Two joints of a robot arm end in a rounded housing that is open on one side. Each needs a removable cap over the drive's electronics.

- The housing's flat rim is egg-shaped, about 201 mm long and 130 mm wide. The cap completes the housing's rounded shape, which rises about 65 mm above the rim.
- Datum: on the rim's centre line, 68 mm from its broad end; v points to the narrow end. Three M3 threads lie at (±55, 33) and (0, 110) mm.
- A round circuit board stands under the cap, tilted by 15°. Its highest edge is 48 mm above the rim near v = −21 mm, and wires rise a few millimetres above it.
- The seal is a 1.5 mm foam sheet that works at 1 mm.
- The cap is the first thing to hit a wall or a person: no sharp edges, no proud screw heads. Orange, and scratches shouldn't show another colour.
- IP54. 800 a year.

Scratches must not show, so the colour has to go right through: orange ABS, injection moulded and left unpainted. ABS also takes knocks well.

The shell is 2.5 mm thick and deep enough to clear the tilted board and its wires. It leaves the mould square to the rim, which lies at or beyond the housing's widest line.

The screws must not stand proud, and the skin above them is high. Each one therefore sits at the bottom of a round channel, 9 mm wide at the seat and slightly wider toward the outside, so the core pin pulls out. Bosses with about 1.5 mm of wall surround the channels and keep water from the inside.

All three mouths are rounded with a radius of 1 mm. Left sharp, the skin on the outer side of the two side screws would run out to an edge of about 20°, some 15 mm above the rim, where it could cut a person. The radius lowers these lips by about 5 mm, to 10 mm above the rim, and the screw heads end at 6 mm, so they stay sunk.

Below each head is 3 mm of plastic, the last 1 mm of it a foot that lands on the housing. The foot sets the foam's gap at 1 mm. The rim itself never touches metal, so paint and casting errors don't matter there.

CAD program (FreeCAD, mm):

```python
"""Cap."""

import math
import FreeCAD as App
import Part
from FreeCAD import Vector

BULB_ROWS = ((0, 66, 0, -66, 66, 0), (2, 66, 27, -66, 66, 0), (4, 66, 55, -63, 66, 2), (6, 68, 86, -50, 66, 7), (7, 72, 109, -23, 64, 12), (7, 78, 115, 15, 61, 10),
             (3, 86, 107, 52, 59, 5), (-6, 98, 96, 88, 59, 0), (-25, 116, 85, 121, 61, 0), (-50, 139, 76, 147, 64, 0), (-64, 163, 70, 168, 67, 0), (-68, 185, 68, 185, 68, 0))
SHELL_WALL = 2.5
RIM_Y, RIM_Z, RIM_LEAN = 48, 0, -15
SCREWS = ((-55, 33), (55, 33), (0, 110))
CHANNEL = 9
GASKET_T = 1
STOP_D = 5.6
RIM_LAND = 1
SHELL_SCREW = 3
SHELL_SEAT = 3
DRAFT = 1
MOUTH_RADIUS = 1
CLEARANCE = {2: 2.4, 2.5: 2.9, 3: 3.4, 4: 4.5, 5: 5.5, 6: 6.6, 8: 9}


def smooth(rows, steps=3):
    """More rows, on curves through the given ones."""
    ends = [tuple(2 * a - b for a, b in zip(*pair)) for pair in (rows[:2], rows[:-3:-1])]
    run = [ends[0], *rows, ends[1]]
    between = lambda four, t: tuple(b + t / 2 * (c - a + t * (2 * a - 5 * b + 4 * c - d + t * (3 * (b - c) + d - a))) for a, b, c, d in zip(*four))
    return [between(run[k:k + 4], i / steps) for k in range(len(rows) - 1) for i in range(steps)] + [rows[-1]]


def inset(rows, wall):
    """The rows of the face that lies wall inside."""
    out = []
    for k, row in enumerate(rows):
        before, after, ends = rows[max(k - 1, 0)], rows[min(k + 1, len(rows) - 1)], []
        for i, j in ((0, 2), (2, 0)):
            normal = Vector(after[i + 1] - before[i + 1], before[i] - after[i], 0)
            normal.normalize()
            side = math.copysign(wall, normal.dot(Vector(row[j] - row[i], row[j + 1] - row[i + 1], 0)))
            ends += [row[i] + side * normal.x, row[i + 1] + side * normal.y]
        out.append((*ends, row[4] - wall, row[5]))
    return out


def section(y0, z0, y1, z1, half, egg):
    """One side of an oval section."""
    inner, outer, step = Vector(0, y0, z0), Vector(0, y1, z1), math.pi / 12
    middle = (inner + outer) * 0.5
    # The poles lie this much further out than the oval that the cubic spline follows
    a, b = 3 / (2 + math.cos(step)), 3 / (2 + math.cos(2 * step))
    poles = [inner, inner + Vector(half * step * (1 + egg / 100) / 3, 0, 0)]
    for k in range(1, 12):
        x = half * (a * math.sin(k * step) + b * egg / 200 * math.sin(2 * k * step))
        poles.append(middle + (inner - middle) * (a * math.cos(k * step)) + Vector(x, 0, 0))
    poles += [outer + Vector(half * step * (1 - egg / 100) / 3, 0, 0), outer]
    curve = Part.BSplineCurve()
    curve.buildFromPolesMultsKnots(poles, [4] + [1] * 11 + [4], [float(k) for k in range(13)], False, 3)
    return curve.toShape()


def limb(rows, wall=0):
    """A limb's solid, lofted through sections that fan round its bend; with wall, the room inside it."""
    sections = [section(*row) for row in (inset(smooth(rows), wall) if wall else smooth(rows))]
    side = Part.makeLoft([Part.Wire([edge]) for edge in sections], False, False, False, 8).Faces[0]
    origin, across = Vector(0, 0, 0), Vector(1, 0, 0)
    ends = [Part.Face(Part.Wire([edge, edge.mirror(origin, across)])) for edge in (sections[0], sections[-1])]
    skin = Part.makeCompound([side, side.mirror(origin, across), *ends])
    skin.sewShape()
    return Part.Solid(skin.Shells[0])


def above_rim(solid, z):
    """The part of a limb above the height z, in the rim's own frame."""
    lean = math.radians(RIM_LEAN)
    c, s = math.cos(lean), math.sin(lean)
    turn = App.Rotation(Vector(-1, 0, 0), Vector(0, -s, c), Vector(0, c, s), "ZXY")
    rim_plane = App.Placement(Vector(RIM_Y * 0, RIM_Y, RIM_Z), turn)
    local = solid.transformed(rim_plane.inverse().toMatrix())
    return local.common(Part.makeBox(200, 300, 100, Vector(-100, -100, z)))


def cone(d, z0, z1, way, x, y):
    """A core pin or a boss, with its draft."""
    return Part.makeCone(d / 2, d / 2 + way * (z1 - z0) * math.tan(math.radians(DRAFT)), z1 - z0, Vector(x, y, z0))


def channels(z, wall=0):
    """The screws' channels from the height z on; with wall, the bosses round them."""
    return [cone(CHANNEL + 1.2 * wall, z, 90, 0.6 if wall else 0.5, x, y) for x, y in SCREWS]


def shell_outside():
    """A cap before it is hollowed: the skin above its rim, on a narrow land, with the screws' channels and feet."""
    above = above_rim(limb(BULB_ROWS), GASKET_T + RIM_LAND)
    rim = min(above.Faces, key=lambda face: face.CenterOfMass.z)
    outside = above.fuse(rim.extrude(Vector(0, 0, -RIM_LAND)))
    feet = [Part.makeCylinder(STOP_D / 2, GASKET_T, Vector(x, y, 0)) for x, y in SCREWS]
    holes = [Part.makeCylinder(CLEARANCE[SHELL_SCREW] / 2, SHELL_SEAT, Vector(x, y, 0)) for x, y in SCREWS]
    return outside.fuse(feet).cut(holes).cut(channels(SHELL_SEAT))


def shell_room():
    """The hollow of a cap, less the bosses round the channels."""
    room = above_rim(limb(BULB_ROWS, SHELL_WALL), GASKET_T).cut(channels(0, SHELL_WALL))
    return max(room.Solids, key=lambda solid: solid.Volume)


cap = shell_outside()
# The channels' mouths are the only edges that lie wholly above the screws' heads
mouths = [edge for edge in cap.Edges if edge.BoundBox.ZMin > SHELL_SEAT + SHELL_SCREW]
cap = cap.makeFillet(MOUTH_RADIUS, mouths)
cap = cap.cut(shell_room())

result = cap
Part.show(result)
```
